This bush is the fixed bearing of a wafer grinder's chuck spindle: on air films of 20 µm it guides a hardened journal of Ø109.96 mm at up to 500 rpm and carries a Ø200 thrust plate against 300 N from the wheel and the weight of shaft and chuck, about 55 kg. Measured down from the thrust face, its steel housing has a recess of Ø260 x 11 mm and a Ø140 bore to 182 mm; air at 0.5 MPa enters that bore at 155 mm, must also reach a passage at 25 mm, which feeds a groove of Ø152 to Ø168 and a Ø4 hole at 106 mm radius in the recess's floor, and can vent through a Ø8 hole at 90 mm, on the side opposite that Ø4 hole. A spacer ring, Ø202 to Ø256, stands on the thrust face with six M8 screws on Ø232 and passes air upward through a Ø4 hole at 106 mm radius, in line with the housing's and midway between two screws; the air may fail while the spindle turns, and 40 a year are built.

If the air fails, the shaft touches down, so the bush is bronze against hardened steel. It is turned from hollow bar, ground, and lapped in the bore and on the thrust face.

The bore is 110 mm, which gives the 20 µm film. Outside it measures 139.96 mm and is bonded in with 0.04 mm of play, because a press fit would close the bore and eat into the film. A collar of Ø256 x 11 mm is clamped between housing and spacer.

Two outer grooves, joined by a slot, bring the air from the inlet to two rows of eight Ø1 jets and on to the upper passage. Twelve M3 holes on Ø160 take screw-in orifices for the thrust face. On its ring from Ø114 to Ø200, the wheel's 300 N and 540 N of weight average only 0.04 MPa.

A vented step at the top and a vented groove midway keep the films from feeding each other.

The part in CadQuery (millimetres):

```python
"""Work bush. It slips into the housing and is bonded, so its bore stays as it was lapped. The spacer stands on its lapped thrust face, and clamps the collar on a ground seat. The thrust face is at z = 35."""

import cadquery as cq

PITCH = {3: 0.5}
CLEAR = {8: 9}
BOND_PLAY = 0.04  # on the diameter, for retaining compound
JOURNAL_JET, JOURNAL_JETS = 1, 8  # the film at each jet's rim is its throttle
VENT_D, VENT_STEP, VENT_UNDER, MID_VENT_D = 4, 10, 6, 8  # a vented step parts the upper journal film from the thrust film, and a vented groove parts the two journal films
WORK_FLANGE_T = 35
WORK_BODY_D, WORK_BODY_L, WORK_BUSH_D, WORK_JOURNAL = 180, 150, 140, 110
WORK_FEEDS = (10, -120)
WORK_VENT = sum(WORK_FEEDS) / 2
AIR_GROOVE_W, AIR_SLOT_W, AIR_SLOT_DEEP, BUSH_COLLAR_T = 10, 8, 3, 11
THRUST_D = 200
THRUST_RING_D = 256
THRUST_JETS = 160
THRUST_GALLERY = 212
JET_L = 4.5
JET_HEAD_D = 4.4
JET_HEAD_H = 1.5
JET_SUNK = 0.2


def radial(outside, count, z, d, depth, start=0):
    """Holes from a round face toward its axis."""
    hole = cq.Solid.makeCylinder(d / 2, depth, cq.Vector(0, 0, 0), cq.Vector(-1, 0, 0))
    return (
        cq.Workplane("XY", origin=(0, 0, z))
        .polarArray(outside / 2, start, 360, count)
        .eachpoint(lambda loc: hole.moved(loc), useLocalCoordinates=True)
    )


seat, step, bore, outside = WORK_FLANGE_T - BUSH_COLLAR_T, WORK_FLANGE_T - VENT_STEP, WORK_JOURNAL, WORK_BUSH_D - BOND_PLAY
profile = [(bore, 1 - WORK_BODY_L), (WORK_BUSH_D - 1, 1 - WORK_BODY_L), (outside, 3 - WORK_BODY_L), (outside, seat),
           (THRUST_RING_D, seat), (THRUST_RING_D, WORK_FLANGE_T), (WORK_JOURNAL + 4, WORK_FLANGE_T), (WORK_JOURNAL + 4, step + 1), (bore, step - 1)]
bush = (
    cq.Workplane("XZ")
    .polyline([(d / 2, z) for d, z in profile])
    .close()
    .revolve(360, (0, 0, 0), (0, 1, 0))
)

for z in WORK_FEEDS:
    groove = (
        cq.Workplane("XY", origin=(0, 0, z - AIR_GROOVE_W / 2))
        .circle(WORK_BUSH_D / 2 + 1)
        .circle(WORK_BUSH_D / 2 - AIR_SLOT_DEEP)
        .extrude(AIR_GROOVE_W)
    )
    bush = (
        bush.cut(groove)
        .cut(radial(WORK_BUSH_D, JOURNAL_JETS, z, 3, 12))
        .cut(radial(WORK_BUSH_D, JOURNAL_JETS, z, JOURNAL_JET, 16))
    )

slot = cq.Workplane("XY", origin=(WORK_BUSH_D / 2 - AIR_SLOT_DEEP, 0, min(WORK_FEEDS))).box(
    WORK_BUSH_D / 2 + AIR_SLOT_DEEP, AIR_SLOT_W, max(WORK_FEEDS) - min(WORK_FEEDS), centered=(False, True, False)
)
bush = bush.cut(slot)

# From the thrust face to the air behind it, tapped for an orifice whose head seals on the counterbore's floor.
bush = (
    bush.copyWorkplane(cq.Workplane("XY", origin=(0, 0, WORK_FLANGE_T)))
    .polarArray(THRUST_JETS / 2, 0, 360, 12)
    .cboreHole(3 - PITCH[3], 3, JET_L + 1.5, BUSH_COLLAR_T)
    .polarArray(THRUST_JETS / 2, 0, 360, 12)
    .hole(JET_HEAD_D + 0.1, JET_SUNK + JET_HEAD_H)
    # thrust screws
    .polarArray(232 / 2, 30, 360, 6)
    .hole(CLEAR[8], BUSH_COLLAR_T)
    .pushPoints([(THRUST_GALLERY / 2, 0)])
    .hole(4, BUSH_COLLAR_T)
)

for d, inner in ((VENT_D + 1, THRUST_D), (VENT_D, WORK_JOURNAL)):
    bush = bush.cut(radial(THRUST_RING_D, 4, WORK_FLANGE_T - VENT_UNDER, d, (THRUST_RING_D - inner) / 2, 45))

vent_groove = cq.Workplane("XY", origin=(0, 0, WORK_VENT)).circle(WORK_JOURNAL / 2 + 3).extrude(6, both=True)
bush = bush.cut(vent_groove)
bush = bush.cut(radial(WORK_BODY_D, 1, WORK_VENT, MID_VENT_D, (WORK_BODY_D - WORK_JOURNAL) / 2, 180))

result = bush
```
